Please design the spring that clamps a flexible copper core, 1 to 2.5 mm², under a brass bar. It carries no current. The pull test is 35 N on the smallest core and 50 N on the largest.

Datum: the bar's rear end, distances running forward, heights from its top face. The bar is 1.2 mm thick, 3.8 mm wide for the first 4.2 mm and 10 mm wide beyond. The core lies against its underside, entering from behind, and should be clamped about 2 mm from the end. The chamber is 10.3 mm wide and 8.1 mm high above the bar. Below the bar it is 6.9 mm wide and reaches 6 mm under the top face. It starts at 1.4 mm, and a rivet head closes it at 25 mm. A lever pivots at 5.2 mm, 10.3 mm up, and presses down on the spring to open it; a 2.8 mm gauge must then pass. Damp air; 900,000 a year.

The spring has to pull upwards on a core below the bar while resting on top of it, so it reaches round the bar's tip. One leg lies on the bar. The strip then turns through a loop, runs back 15 mm as the flexing leg, and bends down over a hump into the clamping leg.

That leg has an eye, 4.1 × 5.7 mm, through which the 3.8 mm tip passes. The eye's lower edge presses the core against the underside. The lever pushes on the hump, and the edge drops away.

Stainless 301 strip, 0.8 × 10 mm, resists damp and is pierced in a progressive die and formed on a multi-slide. The loop's inner radius is 3.2 mm, four thicknesses, and the loop fills the 8 mm of height.

The open loop is estimated at 1,390 MPa, right at yield. Clamping is estimated at 32 to 38 N, so the pull test also relies on the edge's bite. Both need testing.

Both figures count on a preload. Formed with its legs parallel, as they stand when fitted, the spring would clamp at only about 9 to 15 N. The loop is therefore formed 8° further open, measured with nothing in the eye. That is 2.6 mm at the edge, 18.6 mm from the loop's centre, and at roughly 9 N/mm it brings the missing 23 N.

Formed like this, the edge stands above the resting leg, and a jig must squeeze it down past that leg's tip before the bar goes in. The tip therefore ends 2.5 mm from the bar's rear end, which the edge clears by about 0.25 mm. Carried on to the clamping leg's outer face, 0.8 mm further, it would stand 0.5 mm in the edge's way.

The part in OpenSCAD (millimetres):

```openscad
// Clamp spring. Resting leg, loop, flexing leg, hump, and the clamping leg whose sharp eye pulls the core onto the bar.
// Drawn as formed, with nothing in the eye; fitted on the bar, its legs stand parallel.
// x runs forward, and the bar's rear end is at x = -33.9; y = 0 is the bar's top face.

$fn = 180;  // steps of 2 degrees, which end both arcs exactly
eps = 0.01;

RUNNING_PLAY = 0.3;
SPRING_T = 0.8;
SPRING_W = 10;
SPRING_R = 3.2;
LOOP_X = -13.2;
LEG_L = 15;
PRELOAD_ANGLE = 8;  // the loop stands open by this much
LOOP_Y = SPRING_T + SPRING_R;
HUMP_X = LOOP_X - LEG_L;
REST_END = HUMP_X - SPRING_R;  // lets the eye's edge pass when the spring is squeezed
BAR_T = 1.2;
TIP_W = 3.8;
TIP_START = -29.7;
TIP_END = -33.9;
EYE_LEG_W = 6.6;
EYE_W = TIP_W + RUNNING_PLAY;
EYE_L = 5.7;
EYE_END = -2.4;
EYE_BITE = 0.15;
EYE_Y = EYE_BITE - BAR_T;
HUB_R = 2.2;
PIVOT_Y = 2 * LOOP_Y + 0.1 + HUB_R;

function reversed(points) = [for (i = [len(points) - 1 : -1 : 0]) points[i]];

function mirrored(half) = concat(half, [for (p = reversed(half)) [p[0], -p[1]]]);

function arc(x, y, r, start, end) =
    [for (a = [start : 360 / $fn : end]) [x + r * cos(a), y + r * sin(a)]];

// Turns points from the fitted to the formed position, about the loop's centre.
function opened(points) =
    [for (p = points) let (x = p[0] - LOOP_X, y = p[1] - LOOP_Y)
        [LOOP_X + x * cos(PRELOAD_ANGLE) + y * sin(PRELOAD_ANGLE),
         LOOP_Y - x * sin(PRELOAD_ANGLE) + y * cos(PRELOAD_ANGLE)]];

// One face of the strip, from the resting leg to the end of the clamping leg.
function side(r) = concat(
    [[TIP_START, LOOP_Y - r]],
    arc(LOOP_X, LOOP_Y, r, -90, 90 - PRELOAD_ANGLE),
    opened(concat(arc(HUMP_X, LOOP_Y, r, 90, 180), [[HUMP_X - r, EYE_END]]))
);

taper = [
    [0, SPRING_W / 2],
    [LOOP_X, SPRING_W / 2],
    [HUMP_X, EYE_LEG_W / 2],
    [TIP_END, EYE_LEG_W / 2]
];

module strip() {
    linear_extrude(SPRING_W, center = true)
        polygon(concat(side(SPRING_R + SPRING_T), reversed(side(SPRING_R))));
}

module spring() {
    difference() {
        intersection() {
            strip();
            rotate([90, 0, 0])
                linear_extrude(2 * PIVOT_Y, center = true)
                    polygon(mirrored(taper));
        }
        // eye, turned with its leg
        translate([LOOP_X, LOOP_Y, 0])
            rotate([0, 0, -PRELOAD_ANGLE])
                translate([HUMP_X - SPRING_R - LOOP_X, EYE_Y + EYE_L / 2 - LOOP_Y, 0])
                    cube([3 * SPRING_T, EYE_L, EYE_W], center = true);
    }
    // tip of the resting leg, as narrow as the bar's
    translate([REST_END, 0, -TIP_W / 2])
        cube([TIP_START - REST_END + eps, SPRING_T, TIP_W]);
}

spring();
```
